Two connection boxes on every robot need their lids sealed against dust and oil mist, so 3,000 seals a year.

Measured from the box's centre, the rim has a recess 194 mm square with 12 mm corner radii, 2 mm deep. Inside it the box is open to 92 mm from the centre on all four sides. The exception is the corners, where solid posts begin at 81 mm both ways. Each post has an M6 screw at 89 mm by 89 mm. The lid is a flat steel plate that comes down hard on the rim, and only those four screws press it. It will be taken off now and then for service and should seal again afterwards.

Four corner screws can't press a stiff seal evenly, so it must be soft. Closed-cell foam is, and it doesn't soak up oil mist.

The lid stops on the rim, so the recess alone sets the squeeze: 3 mm foam in 2 mm of depth is pressed by a third. The fitter can't overtighten it.

The outline fills the recess, 194 mm square with 12 mm corners. The window follows the box's opening and steps round the corner posts, half a millimetre inside their edges, so the whole land under the foam is used. That leaves 5.5 mm of foam along the sides and at least as much between each screw and the inside, so the screw holes lie outside the sealing line. These are 6 mm and hug the screws. One steel-rule die cuts outline, window and holes in a stroke.

The part in build123d (millimetres):

```python
"""Lid gasket."""

from build123d import *

def corners(x, y):
    return [(x, y), (-x, y), (-x, -y), (x, -y)]


BOX_W = 198
LID_BOLTS = corners(89, 89)
GASKET_T = 3
GASKET_W = BOX_W - 4


def outline(points, plane=Plane.XY, radius=0):
    """A sketch of straight sides, with its corners rounded."""
    clockwise = sum(a[0] * b[1] - a[1] * b[0] for a, b in zip(points, [*points[1:], points[0]])) < 0
    with BuildSketch(plane) as sketch:
        Polygon(*(points[::-1] if clockwise else points), align=None)
        if radius:
            fillet(sketch.vertices(), radius)
    return sketch.sketch


def oblong(plane, length, width, radius):
    """A sketch of a circle, a slot or a rounded rectangle."""
    with BuildSketch(plane) as sketch:
        if length == width == 2 * radius:
            Circle(radius)
        elif min(length, width) == 2 * radius:
            SlotOverall(max(length, width), 2 * radius, rotation=0 if length > width else 90)
        else:
            RectangleRounded(length, width, radius)
    return sketch.sketch


GASKET_WINDOW = [(sx * x, sy * y) for sx, sy in corners(1, 1) for x, y in [(91.5, 80.5), (80.5, 80.5), (80.5, 91.5)][::sx * sy]]

with BuildPart() as gasket:
    extrude(oblong(Plane.XY, GASKET_W, GASKET_W, 12), GASKET_T)
    extrude(outline(GASKET_WINDOW, radius=5), GASKET_T, mode=Mode.SUBTRACT)
    with Locations(*LID_BOLTS):
        Hole(3)

result = gasket.part
```
